- Covers the top of the track on a pool cleaner's side drive, and houses two foam floats.
- Datum: x from the middle, y into the cleaner from the wheel faces, z up from the floor (mm).
- Housing tower below: front at y -3, rising from a ledge at z 123.2 (125.1 at x ±100); a 15.4 socket at (0, 154.7), floor at y 8.6; two 3.5 x 16 screws from behind at (±52, 135), seats at y 3.5 in 7.8 cups, 2.2 under the heads.
- The track passes through: outside radius 40 about (0, 154.7), y 0.5 to 30.5, falling at 38° to both sides.
- Floats: y 4 to 42, corners at (±101, 131), (±124, 131), (±116.5, 186) and (±22, 193.5), each with two holes of 10.7 at (±106, 148) and (±96, 175).
- Chassis tongues hold the pod down: underside z 127.4, out to x ±125, y 32 to 45.
- The cleaner's flank lies at y 54.
- Loads: 100 N toward the flank on an end, 55 N upward at one end.
- Top no higher than z 225. Sun and pool water. One per module, 50,000 yearly.

The pod is a shell open at the back, so it can be injection moulded in one pull. ASA stands the sun. The face is 2.2 mm thick and the sides 2 mm. They flare toward the back rim, to about 276 mm long, which also gives draft.

The floor is open for 112 mm to each side of the middle, for the tower and the track. What remains at the ends lies under the chassis tongues and takes the upward pull.

A 15 mm hollow spigot locates the pod in the tower, and two bosses take the screws. These all sit near the middle, so an inward push on an end would bend the shell. Four hollow pegs therefore run back to y = 54 and rest on the flank. They taper from 11 mm at the tip, so the same pegs grip the foam.

Thin fins stop each float at y = 4. The skin is 0.6 mm thinner at the feet of posts, against sink marks.

The model, in CadQuery:

```python
"""Pod."""

import cadquery as cq
from math import acos, degrees, pi, radians, sin, tan

WALL = 2.2
RELIEF = 0.6  # a show face is so much thinner round the foot of a post, so that it doesn't sink there
DRAFT = 0.5
FREE_DRAFT = 1
LEAD_IN = 0.5
CLEAR_OF_FACE = -17  # what stands on a curved face is drawn from here, and trimmed to it
WHEEL_X, AXLE_Z = 145, 40
TEETH = 32
KEEPER_THICK, KEEPER_GAP = 0.9, 0.4
DRUM_GROOVES = TEETH  # with the track's ribs they set the height of the idler, the drum at the top of the track
TRACK_RIBS, LOWER_RUN_RIBS = 123, 40
RIB_PITCH = 2 * WHEEL_X / LOWER_RUN_RIBS
PITCH_R = DRUM_GROOVES * RIB_PITCH / (2 * pi)
TRACK_LENGTH = TRACK_RIBS * RIB_PITCH
RISING_RUN = (TRACK_LENGTH - 2 * pi * PITCH_R) / 2 - WHEEL_X
TRACK_SLOPE = degrees(acos(WHEEL_X / RISING_RUN))
IDLER_Z = AXLE_Z + RISING_RUN * sin(radians(TRACK_SLOPE))
WHEELS = [(-WHEEL_X, AXLE_Z), (WHEEL_X, AXLE_Z)]
DRUMS = [*WHEELS, (0, IDLER_Z)]
JOURNAL_TIP = 11
HUB_PLAY = 0.2
LEDGE_Z = 123.2
TOWER_FRONT = -3
EDGE_R = 1.2
LAP_TOP = 7
TOWER_BOSS_D = 19
POD_CROWN = (-14.9, 128, 260, 1500)
PANEL_FADE_X, PANEL_SINK_R = 40, 720  # from here outward the panel curves away below the border
POD_FRONT, POD_BACK, POD_SIDE_WALL = -16, 44, 2
POD_OUTLINE = ((130.2, 126.8), (127.2, 162), (119.6, 194.4), 124.2, 201.2, 9, 15.5)
POD_FLARE_X, POD_FLARE_Z, POD_MIDDLE = 1.062, 1.05, 165  # the back rim is so much longer and higher than the face
BEVEL_TOP_OUTLINE = ((124.6, 133), (121.9, 160), (116.8, 186.6), 130.3, 192.3, 5, 10)
BEVEL_FOOT_OUTLINE = ((113.2, 144.8), (111.3, 160), (106.8, 179.4), 142.1, 185, 3.5, 8)
BEVEL_ABOVE, BEVEL_BELOW = 0.5, 5
POD_OPENING_X, POD_LIP = 112, TOWER_FRONT - 0.6
FLOAT_FRONT = 4
FLOAT_PEGS, FLOAT_STOP = [(106, 148), (96, 175)], (72, 173)
PEG_D = 11
PEG_WALL = 1
SCREW_LONG = 16
PILOT_D = 2.8
BOSS_D = 7
POD_SCREWS, POD_BOSS_TOP = [(-52, 135), (52, 135)], 3.5
MOUNT_TOP = 54


def slope(angle):
    return tan(radians(angle))


def depth(y):
    """The upright plane at y, seen from outside: a positive extrusion comes forward."""
    return cq.Workplane("XZ", origin=(0, y, 0))


def spot(x, z):
    """The place of a round piece."""
    return cq.Vector(x, 0, z)


def both_sides(shape):
    return shape.mirror("YZ", union=True)


def turned(profile):
    """A body of revolution about Y from (radius, y) corners."""
    return cq.Workplane("XY").polyline(profile).close().revolve(360, (0, 0, 0), (0, 1, 0))


def drawn(length, draft=DRAFT):
    """How far a drafted wall leans over a length."""
    return abs(length) * slope(draft)


def cone(d, tip, root, draft=DRAFT):
    """A drafted pin about Y, d across at its tip."""
    return turned([(0, tip), (d / 2, tip), (d / 2 + drawn(root - tip, draft), root), (0, root)])


def socket(d, floor, mouth, draft=DRAFT):
    """A drafted hole about Y, d across at its floor, with a lead-in at its mouth."""
    r, way = d / 2 + drawn(mouth - floor, draft), 1 if mouth > floor else -1
    return turned([(0, floor), (d / 2, floor), (r, mouth - way * LEAD_IN), (r + LEAD_IN, mouth), (0, mouth)])


def blade(inner, outer, foot, thick, tip, root):
    """A drafted radial rib along +X: from inner to outer at its tip, and out to foot at its root."""
    return (
        depth(tip)
        .moveTo((inner + outer) / 2, 0)
        .rect(outer - inner, thick)
        .workplane(offset=tip - root)
        .moveTo((inner + foot) / 2, 0)
        .rect(foot - inner, thick + 2 * drawn(root - tip))
        .loft()
    )


def around(shape, count, start=0):
    return [shape.rotate((0, 0, 0), (0, 1, 0), -(start + k * 360 / count)) for k in range(count)]


def crown_y(form, x, z):
    front, level, r_up, r_along = form
    return front + (z - level) ** 2 / (2 * r_up) + x ** 2 / (2 * r_along)


def crown(form, back=0.0, low=-25, high=215, half=175):
    """All that lies behind a face that is curved both ways, set back by so much."""
    steps = 20
    along = [half * (2 * k / steps - 1) for k in range(steps + 1)]
    up = [low + (high - low) * k / steps for k in range(steps + 1)]
    points = [[cq.Vector(x, crown_y(form, x, z) + back, z) for z in up] for x in along]
    face = cq.Face.makeSplineApprox(points, tol=1e-5, minDeg=3, maxDeg=8)
    return cq.Solid.extrudeLinear(face, cq.Vector(0, 130, 0))


def draped(outline, y_at):
    """An outline laid on a curved face."""
    edges = []
    for edge in outline.outerWire().Edges():
        points = edge.positions([k / 6 for k in range(7)])
        edges.append(cq.Edge.makeSpline([cq.Vector(p.x, y_at(p.x, p.z), p.z) for p in points], parameters=list(range(7))))
    return cq.Wire.assembleEdges(edges)


def bevelled(top, foot, form, above, below):
    """The cutter of a recess in a crowned face: its bevel runs from the outline top, above the face, to foot, below it."""
    return cq.Solid.makeLoft([draped(top, lambda x, z: -30), draped(top, lambda x, z: crown_y(form, x, z) - above),
                              draped(foot, lambda x, z: crown_y(form, x, z) + below), draped(foot, lambda x, z: 20)], True)


def keeper(r, hub_front):
    """Three thin fins, whose ends stop a float."""
    first, second, third = around(blade(0, r, r + 1.5, KEEPER_THICK, hub_front - KEEPER_GAP, CLEAR_OF_FACE), 3, 90)
    return first.union(second).union(third)


def screw_boss(top):
    pilot = socket(PILOT_D - 2 * drawn(top - SCREW_LONG / 2 - CLEAR_OF_FACE), CLEAR_OF_FACE, top)
    return cone(BOSS_D, top, CLEAR_OF_FACE).cut(pilot)


def relief(d):
    """The cutter that thins a skin round the foot of a post d across."""
    return cone(d + 3, CLEAR_OF_FACE, LAP_TOP, FREE_DRAFT)


def pod_outline(outline, y=0.0, inset=0.0):
    (x0, z0), (x1, z1), (x2, z2), bottom, top, r_low, r_high = outline
    x0, x1, x2, z0, z2 = x0 - inset, x1 - inset, x2 - inset, z0 + inset, z2 - inset
    wire = (
        depth(y)
        .moveTo(-x0, z0)
        .threePointArc((0, bottom + inset), (x0, z0))
        .threePointArc((x1, z1), (x2, z2))
        .threePointArc((0, top - inset), (-x2, z2))
        .threePointArc((-x1, z1), (-x0, z0))
        .close()
        .val()
    )
    face = cq.Face.makeFromWires(wire)
    face = face.fillet2D(r_high - inset, [v for v in face.Vertices() if abs(v.Z - z2) < 0.01])
    return face.fillet2D(r_low - inset, [v for v in face.Vertices() if abs(v.Z - z0) < 0.01 and abs(abs(v.X) - x0) < 0.01])


def pod_sides(inset):
    """The pod's four sides, flaring from the face to the back rim."""
    front = pod_outline(POD_OUTLINE, POD_FRONT, inset).outerWire()
    flare = cq.Matrix([[POD_FLARE_X, 0, 0, 0], [0, 1, 0, POD_BACK - POD_FRONT], [0, 0, POD_FLARE_Z, POD_MIDDLE * (1 - POD_FLARE_Z)]])
    return cq.Solid.makeLoft([front.transformGeometry(cq.Matrix()), front.transformGeometry(flare)], True)


def panel_recess():
    """The bevelled recess at the pod's right end, which fades out toward the middle."""
    front, level, r_up, r_along = POD_CROWN
    r = 1 / (1 / r_along + 1 / PANEL_SINK_R)
    apex = PANEL_FADE_X * r / PANEL_SINK_R
    floor = (front + PANEL_FADE_X ** 2 / (2 * (r_along + PANEL_SINK_R)) - 0.04, level, r_up, r)
    bevel = bevelled(pod_outline(BEVEL_TOP_OUTLINE), pod_outline(BEVEL_FOOT_OUTLINE), POD_CROWN, BEVEL_ABOVE, BEVEL_BELOW)
    right_end = cq.Workplane("XY", origin=(PANEL_FADE_X, 0, POD_MIDDLE)).box(200, 200, 200, centered=(False, True, True))
    return (
        cq.Workplane(obj=bevel)
        .intersect(right_end)
        .cut(crown(floor, low=110, half=110).translate(cq.Vector(apex, 0, 0)))
    )


def pod_body(inset):
    """The pod as a solid, or what lies so far inside its skin."""
    recess = panel_recess().translate((0, inset, 0))
    return (
        cq.Workplane(obj=pod_sides(inset * POD_SIDE_WALL / WALL))
        .intersect(crown(POD_CROWN, inset, low=110))
        .cut(recess)
        .cut(recess.mirror("YZ"))
    )


def pod_opening():
    """The gap in the pod's floor for the tower and the track."""
    x = POD_OPENING_X
    return (
        cq.Workplane("XY", origin=(0, 0, LEDGE_Z - 8))
        .polyline([(-x, POD_LIP), (x, POD_LIP), (x + 1, POD_BACK + 5), (-x - 1, POD_BACK + 5)])
        .close()
        .extrude(14)
    )


def float_peg():
    """The foam grips its taper; its tip props the pod's end on the cleaner's flank, which shuts the float in."""
    bore = cone(PEG_D - 2 * PEG_WALL - 2 * drawn(MOUNT_TOP - CLEAR_OF_FACE), CLEAR_OF_FACE, MOUNT_TOP)
    return cone(PEG_D, MOUNT_TOP, CLEAR_OF_FACE).cut(bore)


def make_pod():
    pod = (
        pod_body(0)
        .faces()
        .filter(lambda f: f.BoundingBox().ymax > POD_BACK - 1)
        .edges()
        .filter(lambda e: e.BoundingBox().ymax < POD_BACK - 1)
        .fillet(EDGE_R)
        .cut(pod_body(WALL))
        .cut(pod_opening())
    )
    # Screw bosses, the spigot that enters the tower's boss, and pegs and stops for the floats, each in its relief
    pegs = [(side * x, z) for x, z in FLOAT_PEGS for side in (-1, 1)]
    spigot_d, spigot_top = TOWER_BOSS_D - 4, JOURNAL_TIP - HUB_PLAY - WALL - 0.5
    reliefs = [relief(spigot_d).translate(spot(*DRUMS[2]))]
    reliefs += [relief(BOSS_D).translate(spot(*at)) for at in POD_SCREWS]
    reliefs += [relief(PEG_D + 1).translate(spot(*at)) for at in pegs]
    reliefs += [both_sides(relief(10).translate(spot(*FLOAT_STOP)))]
    thinned = pod_body(WALL - RELIEF)
    for cutter in reliefs:
        pod = pod.cut(cutter.intersect(thinned))

    spigot = cone(spigot_d, spigot_top, CLEAR_OF_FACE).cut(cone(spigot_d - 2.6, CLEAR_OF_FACE, spigot_top))
    inside = [spigot.translate(spot(*DRUMS[2]))]
    inside += [screw_boss(POD_BOSS_TOP).translate(spot(*at)) for at in POD_SCREWS]
    inside += [float_peg().translate(spot(*at)) for at in pegs]
    inside += [both_sides(keeper(4, FLOAT_FRONT + KEEPER_GAP).translate(spot(*FLOAT_STOP)))]
    behind = cq.Solid.extrudeLinear(pod_outline(POD_OUTLINE, POD_BACK), cq.Vector(0, MOUNT_TOP + 1 - POD_BACK, 0))
    room = pod_body(WALL / 2).union(cq.Workplane(obj=behind))
    for feature in inside:
        pod = pod.union(feature.intersect(room))
    return pod


result = make_pod()
```
